Inside a cabinet dried by silica gel, a removable shelf holds 300 N (about 30 kg) of spread goods and must let vapour through. It slides in two channel rails, 515 mm long, whose backs are 498 mm apart. Each channel is 13 mm high inside, and its flanges reach 9.5 mm in from the back. The loaded shelf is also drawn out by 250 mm, with the rest still in the rails. It is wiped with water and mild detergent and handled with bare hands. Production is 2,000 a year.

Stainless 304 sheet stands the wiping without a coating. At 0.8 mm it is light, and its strength comes from folded edges 12 mm deep. The shelf is 495 x 515 mm, which leaves 1.5 mm a side in the rails.

The front and rear edges each take half the load: 150 N x 490/8 = 9,200 N·mm. With 20 mm of top sheet counted, the section modulus is about 60 mm³, so the stress is 153 MPa against a yield of about 215. These edges end in a 4 mm hem, which adds stiffness and turns the cut edge up, away from a hand beneath.

The side edges turn under as flat runners 5 mm wide. They slide on the rails and stiffen the overhang when the shelf is drawn. Left raw from the laser, their inner edges, the ends of the folds and the rims of the holes would cut bare fingers, and so would the hem's edge if a finger hooked behind it. So the blank is brushed on both faces in a deburring machine, which rounds all its edges by about 0.2 mm. This is done before it is bent, while the brushes still reach every edge. Thirty-six 20 mm holes in four fields pass vapour and stay more than 35 mm from the edges that carry the bending. Laser cutting, a deburring machine and a press brake suit 2,000 a year.

The model, in OpenSCAD:

```openscad
// Shelf. The folded edges stand on z = 0: hemmed at front and rear, turned under as runners at the sides.
// The blank is deburred on both faces, all its edges rounded by about 0.2, before it is bent.

$fn = 96;

SHELF_W = 495;
SHELF_D = 515;
SHELF_H = 12;
SHEET_T = 0.8;
BEND_R = SHEET_T;
HEM_L = 4;  // stiffens the front and rear edges
RUNNER_W = 5;  // the side edges are folded under: they slide flat, and carry a drawn shelf
RUNNER_SHORT = 2;
VENT_D = 20;  // four fields of nine holes
VENT_PITCH = 50;
VENT_X = 150;
VENT_Y = 157.5;
VENTS = [for (sx = [-1, 1], sy = [-1, 1], i = [-1:1], j = [-1:1])
    [sx * VENT_X + i * VENT_PITCH, sy * VENT_Y + j * VENT_PITCH]];

fold = BEND_R + SHEET_T;
eps = 0.01;

// closed sheet section with bent corners, standing on y = 0
module loop(width) {
    translate([0, SHELF_H / 2])
        difference() {
            offset(r = fold)
                square([width - 2 * fold, SHELF_H - 2 * fold], center = true);
            offset(r = BEND_R)
                square([width - 2 * fold, SHELF_H - 2 * fold], center = true);
        }
}

// round-bottomed strip, centred on its bend
module tongue(r, length) {
    circle(r);
    translate([-r, 0])
        square([2 * r, length]);
}

module hem() {
    difference() {
        tongue(fold, HEM_L);
        tongue(BEND_R, HEM_L + eps);
    }
}

module side() {
    difference() {
        loop(SHELF_W);
        // open between the runners
        translate([RUNNER_W - SHELF_W / 2, -eps])
            square([SHELF_W - 2 * RUNNER_W, SHEET_T + 2 * eps]);
    }
}

module front() {
    difference() {
        loop(SHELF_D);
        translate([-SHELF_D / 2 - eps, -eps])
            square([SHELF_D + 2 * eps, fold + eps]);
    }
    for (s = [-1, 1])
        translate([s * (SHELF_D / 2 - fold), fold])
            hem();
}

difference() {
    union() {
        rotate([90, 0, 0])
            linear_extrude(height = SHELF_D - 2 * (fold + RUNNER_SHORT), center = true)
                side();
        rotate([90, 0, 90])
            linear_extrude(height = SHELF_W - 2 * fold, center = true)
                front();
    }
    for (vent = VENTS)
        translate([vent[0], vent[1], SHELF_H - SHEET_T - eps])
            cylinder(d = VENT_D, h = SHEET_T + 2 * eps);
}
```
